Three of these link the turtle's legs: one on each crank axle and an idler between them, 600,000 a year in all. Axes are 15.4 mm apart. The gearbox's drive gear, 15.4 mm above the idler, has 15 teeth of module 1, 20°, profile shift +0.2. All must turn at equal speed, dry, with up to 1.9 N on a tooth.

Each shaft offers a hexagon 4.9 mm across flats and 5.4 long, centred on the robot's middle, with one corner cut back 0.4. A 6.4 mm collar closes one end. Beyond the other, the shaft is 4.0 mm, with a ramped ring of 4.8 mm starting 5.1 past the hexagon.

A child fits and removes the gear by hand, and must get the timing right. The line from a crank axle to the idler lies 134° from the cut corner, to one side at the front and to the other at the rear.

Equal speeds make all the gears alike: module 1, 15 teeth, shift +0.2, which suits the 15.4 mm centres. They are moulded in acetal, because they run dry and because the clip is part of the gear.

The clip is two claws, 5 mm long and 1 mm thick. To pass the ring, each must spring 0.35 mm where its lip begins, 4.6 mm from the root: a strain of 1.5 × 1 × 0.35/4.6² = 2.5 %, which acetal recovers from. They drop in just before the ring, and its ramp lets them out again.

The bore is a 5.0 mm hexagon with one corner filled, so the gear goes on in one position. Teeth are 24° apart, and one lies 132° from the key on either side. Those two carry a dot, so the same gear serves front and rear: the child turns one dotted tooth to the idler and the other to the floor. If the other points up, the wrong one faces the idler and the crank stands 96° out.

The teeth are 3.6 mm wide. Hubs of 0.9 mm on both sides fill the seat, and each face has a shallow ring groove.

The part in build123d (millimetres):

```python
"""Axle gear. The key and a gap between two teeth lie on +x.
z = 0 is the teeth's face on the collar's side, 1.8 mm from the robot's middle; the claws point to +z."""

from math import acos, cos, degrees, pi, radians, sin, tan
from build123d import *

SLIP = 0.1                  # the claws' play on the shaft, over the diameter
LEAD = 0.3                  # lead-in chamfer
DRAFT = 1.0
SHUT_OFF = 3.5              # where the halves of a mould slide on each other
KEY = 0.4                   # off one corner of the hexagon: the gear goes on in one position only
OUTER_TEETH = (1.0, 15, 0.2)
PRESSURE_ANGLE = 20
THINNING = 0.06                     # of a module, off each tooth
AXLE_GEAR_WIDTH, AXLE_GEAR_HUB_D, AXLE_GEAR_HUB, AXLE_GEAR_RING = 3.6, 8.0, 0.9, (4.6, 5.6, 0.8)
TIMING_TOOTH, TIMING_R, TIMING_DOT = 132, 6.7, (1.0, 0.3)       # degrees from the key; radius; diameter and depth
CLAW, CLAW_W, CLAW_T = 5.0, 2.4, 1.0
AXLE_D = 4.0
SEAT_AF = 5.0


def polar(r, angle, about=(0, 0)):
    return about[0] + r * cos(radians(angle)), about[1] + r * sin(radians(angle))


UP = (Align.CENTER, Align.CENTER, Align.MIN)


def outline(*points):
    """A closed polygon, whichever way round its corners are given."""
    area = sum(a[0] * b[1] - b[0] * a[1] for a, b in zip(points, points[1:] + points[:1]))
    with BuildSketch(mode=Mode.PRIVATE) as shape:
        Polygon(*(points if area > 0 else points[::-1]), align=None)
    return shape.sketch


def span(x0, x1, y0, y1):
    """A rectangle between two corners."""
    return outline((x0, y0), (x1, y0), (x1, y1), (x0, y1))


def teeth(module, count, shift):
    """An involute spur wheel with one tooth on +x; each flank is one arc through three points of the involute."""
    alpha = radians(PRESSURE_ANGLE)
    pitch = module * count / 2
    base, root = pitch * cos(alpha), pitch - module * (1.25 - shift)
    tip = pitch + module * (1 + shift - (0.05 if count < 10 else 0))      # a wheel under 10 teeth is topped, to keep a land
    half = module * (pi / 2 + 2 * shift * tan(alpha) - THINNING) / 2 / pitch + tan(alpha) - alpha
    start = max(base, root)
    flank = [(r, degrees(half - tan(acos(base / r)) + acos(base / r))) for r in (start, start + 0.45 * (tip - start), tip)]
    edges = []
    for k in range(count):
        middle, foot = 360 * k / count, flank[0][1]
        rising = [polar(r, middle - a) for r, a in flank]
        falling = [polar(r, middle + a) for r, a in flank[::-1]]
        edges += [Edge.make_three_point_arc(*rising), Edge.make_line(rising[-1], falling[0]), Edge.make_three_point_arc(*falling)]
        gap = [falling[-1], polar(start, middle + 360 / count - foot)]
        if root < start:
            gap[1:1] = [polar(root, middle + foot), polar(root, middle + 360 / count - foot)]
        edges += [Edge.make_line(a, b) for a, b in zip(gap, gap[1:])]
    return Sketch([Face(Wire(edges))])


def turned(*points):
    """A body of revolution about z, from its (radius, z) corners."""
    with BuildPart(mode=Mode.PRIVATE) as body:
        with BuildSketch(Plane.XZ):
            add(outline(*points))
        revolve(axis=Axis.Z)
    return body.part


def drafted(shape, z, amount, taper=DRAFT):
    """A sketch extruded from height z, up or down, and narrowing as it goes."""
    neutral = Plane((0, 0, z), z_dir=(0, 0, amount))
    with BuildPart(mode=Mode.PRIVATE) as prisms:
        for face in shape.faces():
            prism = Solid.extrude(Pos(0, 0, z) * face, (0, 0, amount))
            add(prism.draft(prism.faces() - prism.faces().filter_by(Plane.XY), neutral, taper))
    return prisms.part


def hexagon(across_flats, key=0.0):
    """A hexagon with a corner on +x, of which key is cut off."""
    corner = across_flats / 2 / cos(pi / 6)
    with BuildSketch(mode=Mode.PRIVATE) as shape:
        RegularPolygon(across_flats / 2, 6, major_radius=False)
        if key:
            add(span(corner - key, corner + 1, -corner, corner), mode=Mode.SUBTRACT)
    return shape.sketch


def hexagon_socket(across_flats, z0, z1, key=0.0, lead=LEAD):
    """What a hexagon socket takes away, with a lead-in at its mouth z0."""
    way = 1 if z1 > z0 else -1
    with BuildPart(mode=Mode.PRIVATE) as socket:
        with BuildSketch(Plane.XY.offset(z0 + way * lead)):
            add(hexagon(across_flats, key))
        extrude(amount=z1 - z0 - way * lead)
        for z, grow in ((z0, 2 * lead), (z0 + way * lead, 0)):
            with BuildSketch(Plane.XY.offset(z)):
                add(hexagon(across_flats + grow, key))
        loft()
    return socket.part


inner, outer, depth = AXLE_GEAR_RING
with BuildPart() as gear:
    extrude(Rot(0, 0, 180) * teeth(*OUTER_TEETH), amount=AXLE_GEAR_WIDTH)
    with Locations((0, 0, -AXLE_GEAR_HUB)):
        Cylinder(AXLE_GEAR_HUB_D / 2, AXLE_GEAR_WIDTH + 2 * AXLE_GEAR_HUB, align=UP)
    with Locations((0, 0, 0), (0, 0, AXLE_GEAR_WIDTH - depth)):
        add(turned((inner, 0), (outer, 0), (outer, depth), (inner, depth)), mode=Mode.SUBTRACT)
    add(hexagon_socket(SEAT_AF, -AXLE_GEAR_HUB, AXLE_GEAR_WIDTH + AXLE_GEAR_HUB, KEY), mode=Mode.SUBTRACT)
    with Locations(*(polar(TIMING_R, s * TIMING_TOOTH) for s in (-1, 1))):      # timing dots
        Cylinder(TIMING_DOT[0] / 2, TIMING_DOT[1], align=UP, mode=Mode.SUBTRACT)
    # two claws that drop behind the shaft's ramped ring
    root, r, crest = AXLE_GEAR_WIDTH + AXLE_GEAR_HUB, SEAT_AF / 2, (AXLE_D + SLIP) / 2
    with BuildSketch(Plane.YZ):
        for s in (-1, 1):
            add(outline((s * r, root), (s * SEAT_AF, root), (s * SEAT_AF, root + CLAW), (s * crest, root + CLAW), (s * crest, root + CLAW - 0.4), (s * (r - 0.05), root + CLAW - 1.3)))
    claws = extrude(amount=CLAW_W / 2, both=True, mode=Mode.PRIVATE)
    backs = turned((0, root), (r + CLAW_T + 0.05, root), (r + CLAW_T - 0.05, root + CLAW), (0, root + CLAW))
    add(claws & backs & drafted(span(-CLAW_W / 2, CLAW_W / 2, -SEAT_AF, SEAT_AF), root, CLAW, SHUT_OFF))

result = gear.part
```
